Each roller of a small tube pump turns on a 624 ball bearing, held to an aluminium rotor by an M4 screw. Something has to carry the bearing at the right distance from the rotor.

From the rotor's face: the bearing is 5 mm wide with a 4 mm bore, and its inner ring is 6.9 mm across. The roller has a lip that reaches 2 mm below the bearing, with an 11 mm opening. The lip must not rub on the rotor. The screw's head is 2.2 mm high, and a fixed cover lies 10.9 mm above the rotor. The screw clamps with about 1.5 kN. Three per pump make 360 a year.

Only the bearing's inner ring may be clamped, so the spacer is a plain ring 6.5 mm across, just smaller than that ring's 6.9 mm. Its 4.2 mm bore passes the M4 screw.

The height is 2.5 mm. The roller's lip takes 2 mm of this, which leaves 0.5 mm to the rotor. Above, 2.5 + 5 + 2.2 = 9.7 mm, so the screw head stays 1.2 mm below the cover.

The clamp force acts on 19.3 mm², or 78 MPa. Stainless 303 bears that without setting, where a plastic ring would creep and let the screw go slack. The rings are drilled and parted off from bright bar, then tumbled to remove the burr that would tilt the bearing.

The model, in CadQuery:

```python
"""Roller spacer."""

import cadquery as cq

SPACER_D = 6.5
SPACER_BORE = 4.2
SPACER_H = 2.5

result = (
    cq.Workplane("XY")
    .circle(SPACER_D / 2)
    .circle(SPACER_BORE / 2)
    .extrude(SPACER_H)
)
```
